This gear sits on a servo motor's shaft and turns the base axis of an industrial robot. Lengths are from the shaft's collar, against which it seats.

- Shaft: 22 mm diameter, 47 mm long from the collar, with a 6 mm key. An M6 thread in its end is free for clamping.
- Mating gear: 77 teeth, module 2, 20° pressure angle, 99 mm between centres, lying between 31 and 47 mm.
- Motor torque: 5 N m rated, 15 N m peak, reversing, at up to 2,280 rpm, two shifts a day.
- Backlash spoils the robot's accuracy: this gear's share is 0.07 mm.
- The gear goes in on the motor's shaft, through a 60 mm opening.
- Runs in grease, in a closed chamber.
- Yearly need: 300.

The centre distance leaves 22 teeth on a 44 mm pitch circle. At the peak the teeth push with 15 / 0.022 = 680 N. Contact stress is then about 190 × 2.5 × √(680 / (16 × 44) × 1.29) = 530 MPa before shocks, too near the limit of soft steel for constant reversing. So I use 16MnCr5, hobbed and case hardened, with the bore ground afterwards.

The teeth are 18 mm wide, from 30 to 48 mm, and overlap the mate by 1 mm at each side. From there a 36 mm hub reaches back to the collar. It is smaller than the 39 mm root circle, so the hob runs out freely.

The gear ends 1 mm past the shaft, so an end washer clamps the gear and not the shaft. The keyway runs right through for the broach and leaves 5.4 mm between its corners and the tooth roots. Each tooth is thinned for 0.07 mm of backlash, which allows for distortion in hardening. The 48 mm tip circle passes the opening.

CAD program (build123d, mm):

```python
"""Input gear."""

import math
from typing import NamedTuple
from build123d import *

ANCHOR_DEPTH = 20  # only for BASE
BASE = Pos(0, 0, ANCHOR_DEPTH) * Rot(0, 0, -90)  # where the robot's base stands; the gear is drawn in a frame of its own


def level(z, x=0, y=0):
    """Looks up; its sketch has x and y."""
    return Plane((x, y, z), x_dir=(1, 0, 0), z_dir=(0, 0, 1))


def polar(radius, degrees):
    return radius * math.cos(math.radians(degrees)), radius * math.sin(math.radians(degrees))


def circle_of(count, across, first=0):
    return [polar(across / 2, first + 360 * k / count) for k in range(count)]


def rect(x0, x1, y0, y1, radius=0):
    return [(x0, y0, radius), (x1, y0, radius), (x1, y1, radius), (x0, y1, radius)]


def corners(points):
    """For each point (x, y) or (x, y, radius): where its rounding starts, its middle and its end."""
    at = [Vector(*p[:2]) for p in points]
    for k, point in enumerate(points):
        if len(point) < 3 or not point[2]:
            yield (at[k],)
            continue
        back, on = (at[k - 1] - at[k]).normalized(), (at[(k + 1) % len(at)] - at[k]).normalized()
        half = math.radians(back.get_angle(on)) / 2
        leg = point[2] / math.tan(half)
        yield at[k] + back * leg, at[k] + (back + on).normalized() * point[2] * (1 / math.sin(half) - 1), at[k] + on * leg


def outline(plane, points):
    """A sketch on the plane: a polygon whose corners are rounded where a point has a radius."""
    rounds, edges = list(corners(points)), []
    for here, after in zip(rounds, rounds[1:] + rounds[:1]):
        if len(here) == 3:
            edges.append(Edge.make_three_point_arc(*here))
        if (after[0] - here[-1]).length > 1e-6:
            edges.append(Edge.make_line(here[-1], after[0]))
    return Face(Wire(edges)).moved(plane.location)


def prism(plane, points, length, mode=Mode.ADD):
    extrude(outline(plane, points), length, dir=plane.z_dir, mode=mode)


def turned(plane, profile, mode=Mode.ADD):
    """Revolves (radius, height) points about the plane's normal."""
    section = Plane(plane.origin, x_dir=plane.x_dir, z_dir=-plane.y_dir)
    revolve(outline(section, profile), Axis(plane.origin, plane.z_dir), mode=mode)


def steps(*rows, bore=0):
    """The profile of a stepped round piece from rows (diameter, from, to)."""
    outside = [(d / 2, z) for d, a, b in rows for z in (a, b)]
    return [(bore / 2, rows[0][1]), *outside, (bore / 2, rows[-1][2])]


def broken(profile, size=0.5):
    """The profile of a turned piece with a chamfer on each outside corner."""
    at = [Vector(*p) for k, p in enumerate(profile) if p != profile[k - 1]]
    out = []
    for k, point in enumerate(at):
        a, b = (point - at[k - 1]).normalized(), (at[(k + 1) % len(at)] - point).normalized()
        out += [point - a * size, point + b * size] if a.cross(b).Z > 0.9 and point.X > 0 else [point]
    return [(round(p.X, 4), round(p.Y, 4)) for p in out]


def gear_outline(plane, module, teeth, backlash, tip=1, root=1.25):
    """Involute teeth of 20 degrees, the first on the x axis."""
    pitch = module * teeth / 2
    base, top, bottom = pitch * math.cos(math.radians(20)), pitch + tip * module, pitch - root * module
    involute = lambda r: math.degrees(math.tan(a := math.acos(min(base / r, 1))) - a)
    half = lambda r: 90 / teeth - math.degrees(backlash / 2 / pitch) + involute(pitch) - involute(r)
    low = max(base, bottom + 0.4 * module)
    flank = [(r, half(r)) for r in (low + (top - low) * f for f in (0, 0.12, 0.35, 0.65, 1))]
    foot = (bottom, min(flank[0][1] + math.degrees(0.3 * module / bottom), 170 / teeth))
    heel = (bottom + 0.14 * module, flank[0][1] + math.degrees(0.07 * module / bottom))
    edges = []
    for k in range(teeth):
        at = lambda point, side: polar(point[0], 360 * k / teeth + side * point[1])
        edges += [Edge.make_spline([Vector(at(p, side)) for p in (foot, heel, *flank)]) for side in (-1, 1)]
        edges += [Edge.make_three_point_arc(at(flank[-1], -1), at((top, 0), 1), at(flank[-1], 1)), Edge.make_line(at(foot, 1), at((bottom, 360 / teeth - foot[1]), 1))]
    return Face(Wire(edges)).moved(plane.location)


PITCH = {3: 0.5, 4: 0.7, 5: 0.8, 6: 1, 8: 1.25, 10: 1.5, 12: 1.75, 16: 2}


class Screws(NamedTuple):
    """A pattern of screws. The plane is the tapped face and looks toward the heads, which bear grip above it."""

    plane: Plane
    at: list
    d: int
    length: int
    grip: float

    @property
    def thread(self):
        return round(self.length - self.grip + 2 * PITCH[self.d], 1)

    def on(self, place):
        """The same pattern where its piece is mounted."""
        return self._replace(plane=Plane(place.location * self.plane.location))

    def places(self, frame=BASE):
        return [frame * self.plane.location * Pos(x, y, self.grip) for x, y in self.at]


class Motor(NamedTuple):
    name: str
    frame: int
    pilot: int
    pilot_high: float
    bolt_circle: int
    screw: int
    flange: int
    shaft: int
    shaft_length: int
    key: int
    lengths: tuple  # stator, brake, encoder
    grams: tuple  # stator, rotor, brake, encoder

    def screws(self, plane, length):
        """Its four screws, where the shaft enters along the plane's normal."""
        return Screws(Plane(plane.origin, x_dir=plane.x_dir, z_dir=-plane.z_dir), circle_of(4, self.bolt_circle, 45), self.screw, length, self.flange)


BIG_MOTOR = Motor("AC servo motor 130 frame, 220 V 2 kW 7.5 A, 7.7 N m at 2500 rpm, with 24 V brake of 15 N m and 17-bit absolute encoder", 130, 110, 6, 145, 8, 13, 22, 55, 6, (130, 57, 57), (6600, 2700, 1900, 500))  # lends its shaft sizes: the gear's own motor, of 5 N m, has the same shaft
MODULE = 2
PINION_TEETH = 22
BACKLASH = 0.07
PINION_LENGTH, PINION_FACE, PINION_HUB = 48, 18, 36
PINION_PROFILE = broken(steps((PINION_HUB, 0, PINION_LENGTH - PINION_FACE), (MODULE * (PINION_TEETH + 2), PINION_LENGTH - PINION_FACE, PINION_LENGTH), bore=BIG_MOTOR.shaft))
KEY_TOP = {6: 2.8, 5: 2.3, 3: 1.4}  # DIN 6885: how far the hub's keyway reaches past the bore


def keyway(motor, z, length):
    prism(level(z), rect(0, motor.shaft / 2 + KEY_TOP[motor.key], -motor.key / 2, motor.key / 2), length, Mode.SUBTRACT)


with BuildPart() as gear:
    turned(level(0), PINION_PROFILE)
    extrude(gear_outline(level(0), MODULE, PINION_TEETH, BACKLASH, tip=1.02), PINION_LENGTH, dir=(0, 0, 1), mode=Mode.INTERSECT)
    keyway(BIG_MOTOR, 0, PINION_LENGTH)

result = gear.part
```
